A rover's swinging side frame must end its travel softly. A rubber buffer stands on the body, and this part, fixed to the frame's plate, runs against it. Origin: the buffer's axis at the moment of contact; x points away from the buffer, along the motion.

- Buffer: 20 mm across, polyurethane of 90 Shore A. It ends 0.6 mm short of the frame's plate and is 18 mm long.
- Between the frame's plate and the body: 18.6 mm, and nothing may rub.
- Plate: clearance holes for M6 screws at x = 17, y = ±6.5 mm, with heads on the plate's far side.
- Load: 970 N along x, repeated.
- Contact must come with the buffer's surface at x = 10 mm.
- Sand falls between the parts. 8 a year.

A flat face would meet the round buffer along a narrow strip and wear it there. I give the block a hollow of 10.3 mm radius, slightly wider than the buffer, whose floor lies at x = 10. It wraps a width of nearly 18 mm over 15.4 mm of the buffer's length, so 970 N becomes about 3.6 MPa on the rubber.

The block is milled from 6061-T6 flat bar, 19 x 26 mm and 16 mm high, which leaves 2.6 mm to the body. The push acts about 8 mm above the plate and tries to tip the block over its far edge, 7 mm behind the screws. That pulls each M6 screw with some 575 N, which is little for it. The threads run right through the block, so they are easy to tap and sand can't pack in a blind end.

The part in CadQuery (millimetres):

```python
"""Stop block. Its hollow takes the rubber buffer over nearly its whole length."""

import cadquery as cq

BUFFER_D = 20
STOP_BLOCK, STOP_BLOCK_AT, STOP_SEAT_PLAY, STOP_SCREW = (19, 26, 16), 5, 0.3, (17, 6.5)  # from the middle of the buffer that it meets
STOP_SCREWS = [(STOP_SCREW[0], way * STOP_SCREW[1]) for way in (-1, 1)]

block = (
    cq.Workplane("XY")
    .box(*STOP_BLOCK, centered=(False, True, False))
    .translate((STOP_BLOCK_AT, 0, -STOP_BLOCK[2]))
)
hollow = (
    cq.Workplane("XY")
    .center(-STOP_SEAT_PLAY, 0)
    .circle(BUFFER_D / 2 + STOP_SEAT_PLAY)
    .extrude(-STOP_BLOCK[2])
)
screw_holes = cq.Workplane("XY").pushPoints(STOP_SCREWS).circle(6 / 2).extrude(-STOP_BLOCK[2])

result = block.cut(hollow).cut(screw_holes)
```
